A 4 mm rope winds on a small drum in a greenhouse lift, and a slack turn must never climb over the drum's cheeks. The drum's axis stands square to a 3 mm stainless end plate, whose inner face is the datum. The cheeks are 60 mm across, the farther one ending 123 mm from the datum. A bearing housing reaches 30 mm from the axis. Its grub screw, 29 mm from the datum, is tightened with a 3 mm hex key from above or below. The rope leaves downwards, 20 mm to one side of the axis. One guard goes above each drum and one below, welded to the end plate: 240 a year. Allow for a 50 N push at the free end.

A flat strip is enough, because it only has to close the gap over the cheeks. It is 126 mm long, so it covers the farther cheek and 3 mm more. At 24 mm wide it stays 6 mm clear of the rope that leaves beside it.

It is set 1.5 mm off the cheeks, which is less than half a rope and also clears the bearing housing. Thickness follows from the push: 50 N bends a 5 mm strip by 0.7 mm, so the gap opens to 2.2 mm and the rope still can't pass. A 3 mm strip would bend 3.2 mm and let it through.

A 10 mm hole at 29 mm lets the hex key in. The part is laser-cut from 304 and welded on at its square end.

The model, in FreeCAD:

```python
"""Rope guard."""

import FreeCAD as App
import Part
from FreeCAD import Vector

SHEET_T = 3
STIFF_T = 5
UCFL204 = dict(bore=20, length=113, width=60, bolts=90, hole=12, flange=12, hub=25.5, height=33.3, ring=28.2, grub=29)
MAST_X = 1535
SLEEVE_D = 50
END_X = MAST_X - SLEEVE_D / 2 - SHEET_T
DRUM_X = 1384

# over and under each drum, so that no slack turn passes a cheek
length = END_X - DRUM_X + 3
guard = Part.makeBox(24, length, STIFF_T, Vector(-12, 0, 0))
corners = [e for e in guard.Edges if e.BoundBox.ZLength > STIFF_T / 2 and e.CenterOfMass.y > length / 2]
guard = guard.makeFillet(5, corners)
guard = guard.cut(Part.makeCylinder(10 / 2, STIFF_T + 2, Vector(0, UCFL204["grub"], -1)))  # for the grub screw's key

result = guard
Part.show(result)
```
